We need a finger grip on the end of a flat spring leaf, which the user squeezes sideways to unlock a plug-in module. Take x outward from the module's front face and z from the leaf's inner face toward the outside.

The leaf is 12 wide and 0.6 thick, ends at x 9.8 and has a 3.0 hole at x 6.2; keep clear of its slots, which end at x 2.0. Outside, the neighbour's space begins at z 1.95. Inside is a handle with an open window 23.5 high, up to x 11.5. Beyond that, a ledge 21.5 high, up to x 15, must stop the grip after 4.65 of travel; the ledge's face is at z −4.05. Squeezes reach 50 N. The grip must never work loose, flammability is V-0, and 100,000 are wanted yearly.

Moulding the grip straight onto the leaf in PC-ABS V0 removes a joint that could loosen. Plastic fills the 3.0 hole and keys it lengthways.

There is 1.2 of plastic on each side of the leaf, which keeps the outside at z 1.8, within the limit. The grip is 20.5 high, so it enters both the window and the ledge's recess, and its outer corners are rounded to 4.

The inner layer stops at x 10.8, short of the window's end. Only the outer layer runs on to 13.5, as a nose. Its inner face is at z 0.6, so it meets the ledge after exactly 4.65.

Two small windows open inward across the leaf's edges: posts of the tool stand there and support the leaf. Two 1.5 holes in the outer layer are left by pins that press the leaf onto the posts. Draft is 1 degree.

The model, in OpenSCAD:

```openscad
// Release tab.

$fn = 96;

LEAF_W = 12;
LEAF_T = 0.6;
SLOT_END = 2;
// the tab is moulded on, and keyed through the eye
BLADE_END = 9.8;
EYE_X = 6.2;
EYE_D = 3;
TAB_X = 2.6;
TAB_END = 13.5;
TAB_W = 20.5;
TAB_WALL = 1.2;
TAB_R = 4;
TAB_STEP = 10.8; // beyond it only the outer wall runs on, over the handle's ledge
TAB_WINDOW = [4, 2.6];
TAB_WINDOW_AT = [7.4, 6.8];
// marks of the pins that hold the blade on the windows' posts
TAB_PIN_D = 1.5;
TAB_PIN_Y = 4.5;
DRAFT = 1;

eps = 0.001;

// rectangle from x0 to x1, with its two corners at x1 rounded
module rounded_end(x0, x1, w, r) {
    hull() {
        translate([x0, -w / 2]) square([x1 - x0 - r, w]);
        for (side = [-1, 1])
            translate([x1 - r, side * (w / 2 - r)]) circle(r);
    }
}

module blade() {
    difference() {
        linear_extrude(LEAF_T)
            rounded_end(SLOT_END, BLADE_END, LEAF_W, LEAF_T / 2);
        translate([EYE_X, 0, -eps]) cylinder(d = EYE_D, h = LEAF_T + 2 * eps);
    }
}

// thin slice of the tab, its outline drawn in by inset
module layer(z, inset) {
    translate([0, 0, z])
        linear_extrude(eps)
            offset(delta = -inset)
                rounded_end(TAB_X, TAB_END, TAB_W, TAB_R);
}

// widest at the leaf's top, drafted both ways, with a rounded upper rim
module body() {
    top = LEAF_T + TAB_WALL;
    r = TAB_WALL / 3;
    centre_inset = (TAB_WALL - r) * tan(DRAFT) + r / cos(DRAFT);
    steps = $fn / 4;

    hull() {
        layer(-TAB_WALL, (LEAF_T + TAB_WALL) * tan(DRAFT));
        layer(LEAF_T, 0);
        for (i = [0 : steps]) {
            a = DRAFT + (90 - DRAFT) * i / steps;
            layer(top - r + r * sin(a) - eps, centre_inset - r * cos(a));
        }
    }
}

module beyond_step() {
    translate([TAB_STEP, -TAB_W, -TAB_WALL - 1])
        cube([TAB_END, 2 * TAB_W, LEAF_T + TAB_WALL + 1]);
}

// the windows widen downwards, to the tab's inner face
window_depth = LEAF_T + TAB_WALL;
window_draft = 2 * window_depth * tan(DRAFT);

module windows() {
    base = [TAB_WINDOW[0] + window_draft, TAB_WINDOW[1] + window_draft];
    for (side = [-1, 1])
        translate([TAB_WINDOW_AT[0], side * TAB_WINDOW_AT[1], -TAB_WALL - eps])
            linear_extrude(window_depth + eps,
                           scale = [TAB_WINDOW[0] / base[0], TAB_WINDOW[1] / base[1]])
                square(base, center = true);
}

module pins() {
    for (side = [-1, 1])
        translate([TAB_WINDOW_AT[0], side * TAB_PIN_Y, LEAF_T - eps])
            cylinder(d = TAB_PIN_D, h = TAB_WALL + 2 * eps);
}

difference() {
    body();
    beyond_step();
    blade();
    windows();
    pins();
}
```
